Adhesive drips on a dispensing robot's moving table, and the guides below must stay clean. The shield stands still while the table passes over it. Heights are from the guides' seat, lengths from mid-stroke, widths from the centre line.

- Supports: two end blocks, from 259 to 271 mm each way, ±65 wide, tops at 42. M3 threads at ±265 by ±60.
- Carriage below: 80 mm long, top at 33, wider than the shield.
- Table above: underside at 46.5, tips of the screws in it down to 45 and within ±42, legs inside ±73.5.
- Table stroke: 400 mm. At its ends the legs pass outside the end blocks.
- The deck round the guides lies at 20.
- Load: an operator leaning with 100 N anywhere that the table leaves free. Nothing may then touch the carriage.
- 400 a year, in a visible place.

Between the carriage and the table's screw tips there are 12 mm for a shield that spans 518 mm, so stiffness decides. A flat 2 mm strip, 144 mm wide, would sag 100 × 518³ / (48 × 210,000 × 96) = 14 mm and land on the carriage. Edges folded down to a depth of 9 mm raise the second moment of area from 96 to about 730 mm⁴, and the sag falls to 1.9 mm.

Those edges end 2 mm above the carriage. The cover's own weight would add 0.15 mm of sag, so a hand on the centre line would already use up that gap.

At 60 mm to one side, the hand's 6,000 N mm would also twist the cover by about 0.0117 rad, which lowers that edge by another 0.8 mm. With folded edges alone, the cover would sag 1.9 + 0.15 + 0.8 = 2.85 mm, hardly less over the carriage, and touch it. So each long folded edge has a 5 × 5 mm steel bar, 516 mm long, stitch-welded along its inside between the end blocks and flush with the edge. The bars raise the second moment of area to about 1,950 mm⁴. The sag is then 100 × 518³ / (48 × 210,000 × 1,950) = 0.7 mm, and the twist, about 0.0065 rad, lowers the edge by 0.0065 × 72 = 0.5 mm. With 0.1 mm for the cover's own weight, that takes 0.7 + 0.5 + 0.1 = 1.3 mm of the 2 mm, and the carriage stays clear.

The welds lie on the bars' lower seam, as no torch reaches into the 2 mm above them, and are ground flush. They may bow the cover, so it is straightened to within 0.5 mm before coating: the table's screw tips pass 1 mm above it, and under load 0.7 mm is left below.

Without the bars, the stress under a hand on the centre line would be 12,950 N mm × 7.6 / 730 = 135 MPa, and soft folding sheet may yield near that. With the bars it is 12,950 × 6.9 / 1,950 = 46 MPa, which soft sheet would bear. I take S355 all the same: it has strength to spare for someone who leans harder.

The ends fold down too, to 0.5 mm above the deck, and close the tunnel. Four M3 button-head screws hold the cover on the end blocks. Their heads reach 45.65, under the table and well outside its screw tips; cap heads, 3 mm high, would strike the table. It is laser-cut, folded on four sides, welded, straightened and powder-coated.

CAD program (build123d, mm):

```python
"""X cover."""

from build123d import *

TRAVEL = 400
OVERRUN = 1  # from each end of travel to its buffer
COARSE = {3: 3.6, 4: 4.8}  # in folded covers
SHEET = 1.2


def both(half, middle=0):
    return middle - half, middle + half


def grid(across, along):
    return [(a, b) for a in across for b in along]


DECK_Z = 124
SEAT_Z = 104
CARRIAGE_HALF = 40
BUFFER = 18
END_FACE = TRAVEL / 2 + OVERRUN + CARRIAGE_HALF + BUFFER
END_BLOCK_T = 12
END_BLOCK_AT = END_FACE + END_BLOCK_T / 2
X_COVER_HALF, X_COVER_TOP, X_SKIRT, X_COVER_T = 72, 44, 9, 2
X_COVER_BAR = 5  # square bar, stitch-welded inside each long edge; welds on the lower seam, ground flush
X_COVER_SCREWS = (-60, 60)
WAYS = {"+X": (1, 0, 0), "-X": (-1, 0, 0), "+Y": (0, 1, 0), "-Y": (0, -1, 0), "+Z": (0, 0, 1), "-Z": (0, 0, -1)}
CUT = Mode.SUBTRACT
DOWN = (Align.CENTER, Align.CENTER, Align.MAX)


def on(side, level, spots=((0, 0),), frame=Location()):
    """Places on a face that looks toward side. Spots give the two other coordinates, in the order x, y, z."""
    k, across = "XYZ".index(side[1]), (0, 1, 0) if side[1] == "X" else (1, 0, 0)
    return [frame * Location(Plane((*spot[:k], level, *spot[k:]), x_dir=across, z_dir=WAYS[side])) for spot in spots]


def drill(places, d, depth):
    with Locations(*places):
        Cylinder(d / 2, depth, align=DOWN, mode=CUT)


def outline(plane, corners, r=0):
    """A closed sketch. A corner (a, b, radius) has its own rounding."""
    with BuildSketch(plane) as sketch:
        with BuildLine():
            Polyline(*[corner[:2] for corner in corners], close=True)
        make_face()
        for a, b, *own in corners:
            if radius := own[0] if own else r:
                fillet(sketch.vertices().sort_by_distance((a, b, 0))[0], radius)
    return sketch.sketch


def prism(axis, limits, corners, mode=Mode.ADD, r=0):
    """An outline drawn in the two other coordinates, in the order x, y, z, and extruded between limits."""
    plane = {"X": Plane.YZ.offset(limits[0]), "Y": Plane.XZ.offset(-limits[0]), "Z": Plane.XY.offset(limits[0])}[axis]
    extrude(outline(plane, corners, r), limits[1] - limits[0], dir=WAYS["+" + axis], mode=mode)


def beside(points, t):
    """The line that runs t to the left of points."""
    steps = [(Vector(b) - Vector(a)).normalized() for a, b in zip(points, points[1:])]
    lefts = [Vector(-s.Y, s.X) for s in (steps[0], *steps, steps[-1])]
    return [tuple(Vector(p) + (a + b) * (t / (1 + a.dot(b))))[:2] for p, a, b in zip(points, lefts, lefts[1:])]


def folded(axis, limits, points, t=SHEET, r=None):
    """Bent sheet. Points run along one face, the metal lies to their left, and r is the inner radius."""
    r = r or t
    lefts = [(Vector(b) - Vector(a)).cross(Vector(c) - Vector(b)).Z > 0 for a, b, c in zip(points, points[1:], points[2:])]
    near = [(*p, radius) for p, radius in zip(points, (0, *(r + t * left for left in lefts), 0))]
    far = [(*p, radius) for p, radius in zip(beside(points, t), (0, *(r + t * (not left) for left in lefts), 0))]
    prism(axis, limits, near + far[::-1])


bend = 2 * X_COVER_T
end, skirt, low = END_FACE + END_BLOCK_T + bend + 0.2, X_COVER_TOP - X_SKIRT, DECK_Z - SEAT_Z + 0.5
with BuildPart() as cover:
    folded("X", both(end - bend), [(X_COVER_HALF, skirt), (X_COVER_HALF, X_COVER_TOP), (-X_COVER_HALF, X_COVER_TOP), (-X_COVER_HALF, skirt)], X_COVER_T)
    folded("Y", both(X_COVER_HALF - bend), [(end, low), (end, X_COVER_TOP), (-end, X_COVER_TOP), (-end, low)], X_COVER_T)
    with Locations(*[(0, y, skirt + X_COVER_BAR / 2) for y in both(X_COVER_HALF - X_COVER_T - X_COVER_BAR / 2)]):
        Box(2 * (END_FACE - 1), X_COVER_BAR, X_COVER_BAR)
    drill(on("+Z", X_COVER_TOP, grid(both(END_BLOCK_AT), X_COVER_SCREWS)), COARSE[3], X_COVER_T)

result = cover.part
```
